Please design the seat that joins a removable vial rack to its spindle. Datum: the spindle's axis and the top face of its head; angles as seen from above.

The head is 38 mm across and 4 mm thick. It has a pilot 12 mm in diameter and 2 mm high, and three M3 threads at radius 14, at 90°, 200° and 340°. The rack's floor is a 2 mm plate with its underside at z 0.5 and a 50.5 mm bore. It has 6.1 mm holes for 6 mm pins at (0, −44) and (0, 40), and takes M4 thumb screws at radius 38, at 10° and 170°.

The loaded rack weighs about 42 N, and the drive turns it with up to 1.5 N m. Users lift it no more than 4 mm, then slide it off sideways. The deck below is at z −9.5. Spills happen. 120 a year.

Everything here is round about one axis, so I turn it from aluminium 6061-T6, drill and ream the holes in a jig, and anodise it against spills.

The rack rests on a flange 100 mm across and 7 mm thick, which leaves 3 mm of metal outside the outer pin. A 50 mm boss leads the rack on. It rises 2 mm, flush with the rack's floor, so a lift of just over 2 mm frees the rack.

From below, a 40 mm recess takes the spindle's head, and the pilot fits a 12 mm bore. The web over the head is 2.5 mm thick. The three screws are countersunk into it, as nothing may stand above the boss.

The pins are pressed into 5.97 mm holes. They are 84 mm apart, so 1.5 N m puts 1.5 / 0.084 = 18 N on each. The thumb screws have M4 threads through the flange.

The part in FreeCAD (millimetres):

```python
"""Hub. The top face of the spindle's head, the brief's datum, lies at z = 79.5 here."""

import math
import FreeCAD as App
import Part
from FreeCAD import Vector

CLEAR = {2: 2.4, 3: 3.4, 4: 4.5, 5: 5.5}  # clearance holes by thread
LEAD_IN = 0.5
HUB_SINK = 6.8
DOWEL_FIT = 0.03  # the reamed holes are so much smaller than the pins pressed into them
RACK_Z = 80
RACK_T = 2
HEAD_Z = 75.5
HEAD_T = 4
HEAD_R = 14
PILOT_D = 12
HUB_D, HUB_Z, HUB_BOSS_D, HUB_RECESS_D, HUB_R = 100, 73, 50, 40, 38
HUB_TOP = RACK_Z + RACK_T  # flush with the rack's floor, so that a lift of just over 2 frees the rack
THUMB_ANGLES = (10, 170)
HEAD_ANGLES = (90, 200, 340)
DRIVE_PINS = [(0, -44), (0, 40)]
DRIVE_PIN_D = 6


def polar(r, angle):
    return r * math.cos(math.radians(angle)), r * math.sin(math.radians(angle))


HEAD_SCREWS = [polar(HEAD_R, a) for a in HEAD_ANGLES]
THUMB_SCREWS = [polar(HUB_R, a) for a in THUMB_ANGLES]


def turned(profile):
    """A body of revolution about z from corners (diameter, z) or (diameter, z, chamfer)."""
    corners = [Vector(c[0] / 2, 0, c[1]) for c in profile]
    points = []
    for i, c in enumerate(profile):
        p = corners[i]
        if len(c) == 3:
            before = corners[i - 1] - p
            after = corners[(i + 1) % len(corners)] - p
            points.append(p + before * (c[2] / before.Length))
            points.append(p + after * (c[2] / after.Length))
        else:
            points.append(p)
    half = Part.Face(Part.makePolygon(points + points[:1]))
    return half.revolve(Vector(0, 0, 0), Vector(0, 0, 1), 360)


def hole(x, y, d):
    """A cylinder through the full height of the hub."""
    return Part.makeCylinder(d / 2, HUB_TOP - HUB_Z + 2, Vector(x, y, HUB_Z - 1))


DRIVE_PIN_HOLE = DRIVE_PIN_D - DOWEL_FIT

seat = HEAD_Z + HEAD_T
hub = turned([(HUB_RECESS_D, HUB_Z, LEAD_IN), (HUB_D, HUB_Z, LEAD_IN), (HUB_D, RACK_Z, LEAD_IN), (HUB_BOSS_D, RACK_Z), (HUB_BOSS_D, HUB_TOP, LEAD_IN),
              (PILOT_D, HUB_TOP), (PILOT_D, seat, LEAD_IN), (HUB_RECESS_D, seat)])
for x, y in HEAD_SCREWS:
    hub = hub.cut(hole(x, y, CLEAR[3]))
    # 90 degree countersink
    hub = hub.cut(Part.makeCone(HUB_SINK / 2, 0, HUB_SINK / 2, Vector(x, y, HUB_TOP), Vector(0, 0, -1)))
for x, y in THUMB_SCREWS:
    hub = hub.cut(hole(x, y, 4))
for x, y in DRIVE_PINS:
    hub = hub.cut(hole(x, y, DRIVE_PIN_HOLE))

result = hub
Part.show(result)
```
